Under a small rover's floor hangs a shallow pan that holds a downward-looking solar board. Datum: centre of the pan's rim, which bears on the floor; z up.

- The floor is a 126 x 140 mm circuit board, backed by a metal plate. Its parts hang down into the pan.
- Four M1.6 screws, 8 mm long, pass up through pan and floor into the walls at (±60.5, ±62.5).
- The solar board, 111 x 134 x 1.2 mm, goes in from below. Its back lies at z = -6.8.
- A 3 mm grille covers the board. Its bars cross at x = ±10.9 and ±32.7, y = ±22.45, where eight M1.6 screws come up through grille and board.
- Neither board nor grille may stand out below the pan.
- A stone may strike any bar with 50 N. The floor's backing must take it, not the solar board.
- Two a year.

At two a year I mill the pan from solid 6061-T6 aluminium, 126 x 140 x 11 mm, with 1.5 mm walls. Board and grille together are 4.2 mm thick, so they end flush with the underside.

The board rests on a 1 mm ledge round its edge and on ribs 1.2 mm wide and 3.5 mm high, which run exactly behind the grille's bars. A blow on a bar therefore goes straight into a rib. At each crossing a 4 mm pillar rises to the rim and passes the load to the floor. Even if one pillar takes all 50 N, its section round the screw hole, 10.6 mm², sees under 5 MPa. The ribs have far less to spare. The longest span is 46 mm, from a pillar to the end wall. Taken as resting freely at both ends, with 50 N in the middle, it bears 576 N mm on a section modulus of 2.45 mm³, which is 235 MPa. 6061-T6 yields at about 275 MPa, so the ribs hold, but they must not be made lower or of a softer temper. The pillars also hold the grille's threads. Between the ribs the pan is open, which saves weight and leaves room for the floor's parts.

Corner blocks, 7 x 12 mm, take the wall screws. Their heads sink in 3.3 mm counterbores that leave 4 mm of metal above.

The model, in CadQuery:

```python
"""Tray. The belly pan; its rim is z = 0. The solar board goes in from below against its ribs, whose pillars pass a knock on to the floor and its metal backing."""

import cadquery as cq

PITCH = {1.6: 0.35, 2: 0.4, 5: 0.8}
CLEAR = {1.6: 1.8, 2: 2.2}
THREAD_DEPTH = 4.2  # of a blind M1.6
HALF_W = 63
HALF_L = 70
SKIN = 1.5
POCKET_R = 3.5
EDGE_X = 60.5
CORNER_Y = 62.5
TRAY_H = 11
TRAY_BOSS, TRAY_SEAT, TRAY_COUNTERBORE = 9, 4, 3.3
TRAY_OPENING, TRAY_LEDGE, TRAY_RIB, TRAY_PILLAR, BAY_R = (107, 130), 1, (1.2, 3.5), 4, 3.2
BELLY_T = 1.2
GUARD_T = 3
BELLY_SEAT = GUARD_T + BELLY_T - TRAY_H
CORNER_SCREWS = [(i * EDGE_X, j * CORNER_Y) for i in (-1, 1) for j in (-1, 1)]
BELLY_PITCH, BELLY_BAYS = (21.8, 44.9), (5, 3)
RIBS_X, RIBS_Y = ([(k - count / 2) * pitch for k in range(1, count)] for pitch, count in zip(BELLY_PITCH, BELLY_BAYS))
PILLARS = [(x, y) for x in RIBS_X for y in RIBS_Y]


def tapped(size, depth):
    """A blind thread up into each pillar, with the tap drill three pitches deeper."""
    seat = cq.Workplane("XY", origin=(0, 0, BELLY_SEAT)).pushPoints(PILLARS)
    thread = seat.circle(size / 2).extrude(depth)
    drill = seat.circle((size - PITCH[size]) / 2).extrude(depth + 3 * PITCH[size])
    return thread.union(drill)


def beside_rib(edge):
    c = edge.Center()
    return min(*(abs(c.x - x) for x in RIBS_X), *(abs(c.y - y) for y in RIBS_Y)) < TRAY_RIB[0]


def bays(outline):
    """What the tray's ribs leave of an outline."""
    ribs_x = cq.Workplane("XY").pushPoints([(x, 0) for x in RIBS_X]).rect(TRAY_RIB[0], 2 * HALF_L).extrude(-2 * TRAY_H)
    ribs_y = cq.Workplane("XY").pushPoints([(0, y) for y in RIBS_Y]).rect(2 * HALF_W, TRAY_RIB[0]).extrude(-2 * TRAY_H)
    return outline.cut(ribs_x).cut(ribs_y).edges("|Z").filter(beside_rib).fillet(BAY_R)


def room(depth):
    """The space inside the walls and the corner bosses, from the rim down."""
    return (
        cq.Workplane("XY")
        .rect(2 * (HALF_W - SKIN), 2 * (HALF_L - SKIN))
        .extrude(-depth)
        .rarray(2 * HALF_W, 2 * HALF_L, 2, 2)
        .rect(2 * (HALF_W - EDGE_X) + TRAY_BOSS, 2 * (HALF_L - CORNER_Y) + TRAY_BOSS)
        .cutBlind(-depth)
        .edges("|Z")
        .filter(lambda e: abs(e.Center().x) > HALF_W - 2 or abs(e.Center().y) > HALF_L - 2)
        .fillet(POCKET_R + 1)
    )


opening = cq.Workplane("XY").rect(*TRAY_OPENING).extrude(-TRAY_H).edges("|Z").fillet(BAY_R)
pillars = cq.Workplane("XY").pushPoints(PILLARS).circle(TRAY_PILLAR / 2).extrude(-TRAY_H)

tray = (
    cq.Workplane("XY")
    .rect(2 * HALF_W, 2 * HALF_L)
    .extrude(-TRAY_H)
    .cut(room(TRAY_H).translate((0, 0, BELLY_SEAT)))
    .cut(room(-(BELLY_SEAT + TRAY_RIB[1])).cut(pillars))
    .cut(bays(room(-(BELLY_SEAT + TRAY_LEDGE))))
    .cut(bays(opening))
    .cut(tapped(1.6, THREAD_DEPTH))
)
tray = (
    tray.faces("<Z")
    .workplane(origin=(0, 0, -TRAY_H))
    .pushPoints(CORNER_SCREWS)
    .cboreHole(CLEAR[1.6], TRAY_COUNTERBORE, TRAY_H - TRAY_SEAT)
)

result = tray
```
